- Clamps a carbon propeller to its motor and spreads the pressure of the screw heads.
- Propeller hub: 25 mm across, 3.5 mm thick, with two 3.2 mm holes 15 mm apart about the rotor axis.
- Motor below the hub: two M3 threads right through 6 mm of metal, with a fixed part 0.5 mm behind them. The shaft's end stops 0.3 mm below the hub's top.
- Screws at hand: M3 x 10 button heads, 5.7 mm across.
- Loads: 40 N of thrust upward and 0.9 N m of torque, at up to 6,600 rpm.
- Must not upset the balance. Rain and sun.
- Four per aircraft, 1,000 a year.

Two small screw heads alone would press hard on the carbon hub. A plate under both spreads their clamp, though not over the whole hub face: through 1 mm of metal it widens by about 0.6 mm all round each head. Each screw then presses on some 28 mm² of carbon instead of 17.5, which cuts the pressure by over a third.

I make it a 24 mm disc, 0.5 mm inside the hub's edge all round. The heads reach 10.4 mm from the axis, so they sit fully on it. The disc is symmetrical about the axis. Its holes leave 0.2 mm of play round the screws, so its 1.2 g can sit that far off centre: 0.23 g mm, about a fifth of what balance grade G6.3 allows the 140 g rotor at 6,600 rpm.

Thickness follows from the screws. With 1 mm of plate and 3.5 mm of hub, a 10 mm screw enters the motor by 5.5 mm of the 6 available. Without the plate it would reach 6.5 mm and touch the fixed part behind.

The middle stays closed, since the shaft ends below the hub's face. The disc and its two 3.4 mm holes are laser-cut from 5052 sheet, tumbled and anodised.

CAD program (CadQuery, mm):

```python
"""Cap plate."""

import cadquery as cq

CLEAR = {2.5: 2.9, 3: 3.4, 4: 4.5}  # clearance drills
PROP_SCREWS = 15
PROP_CAP_D, PROP_CAP_T = 24, 1

result = (
    cq.Workplane("XY")
    .circle(PROP_CAP_D / 2)
    .pushPoints([(PROP_SCREWS / 2, 0), (-PROP_SCREWS / 2, 0)])
    .circle(CLEAR[3] / 2)
    .extrude(PROP_CAP_T)
)
```
